Under a robot's base a round cover, 440 mm across, shuts a 396 mm opening that faces the floor, where wash water stands; this gasket seals the joint to IP67. Six M6 screws on a 420 mm circle, the first 30° from the base's long axis, each pass through a steel ring 10 mm across that keeps the cover 2 mm from the machined face. The yearly need is 600.

With screws 210 mm apart, a hard gasket would lift the thin cover between them. Closed-cell EPDM foam needs little force, so it stays in contact there. It is 3 mm thick and is pressed to the rings' 2 mm.

The ring is as large as the cover outside and 398 mm inside. This keeps its inner edge 1 mm back from the opening, so no lip of foam hangs into it.

Of the 21 mm width, each 10.5 mm screw hole takes half. What is left on the inner side is the real seal at those six places: 5.75 mm at the two screws square to the base's long axis, and 5.4 mm at the other four, because both edges are drawn as rounded squares that keep flats 2 mm long. Outside, 4.75 mm and 5.1 mm remain. The ring is die cut from sheet in one piece, because a joint in it would be a leak path.

The model, in CadQuery:

```python
"""Belly gasket."""

import cadquery as cq

GASKET = 3
GASKET_STOP_D = 10
BELLY_D = 440
BELLY_PCD = 420
WINDOW = 398


def centred(width, height, radius):
    """A centred plate with rounded corners, as thick as the gasket."""
    return cq.Workplane("XY").rect(width, height).extrude(GASKET).edges("|Z").fillet(radius)


BELLY_BOLTS = (
    cq.Workplane("XY")
    .polarArray(BELLY_PCD / 2, 30, 360, 6)
    .circle((GASKET_STOP_D + 0.5) / 2)
    .extrude(GASKET)
)

result = (
    centred(BELLY_D, BELLY_D, BELLY_D / 2 - 1)
    .cut(centred(WINDOW, WINDOW, 198))
    .cut(BELLY_BOLTS)
)
```
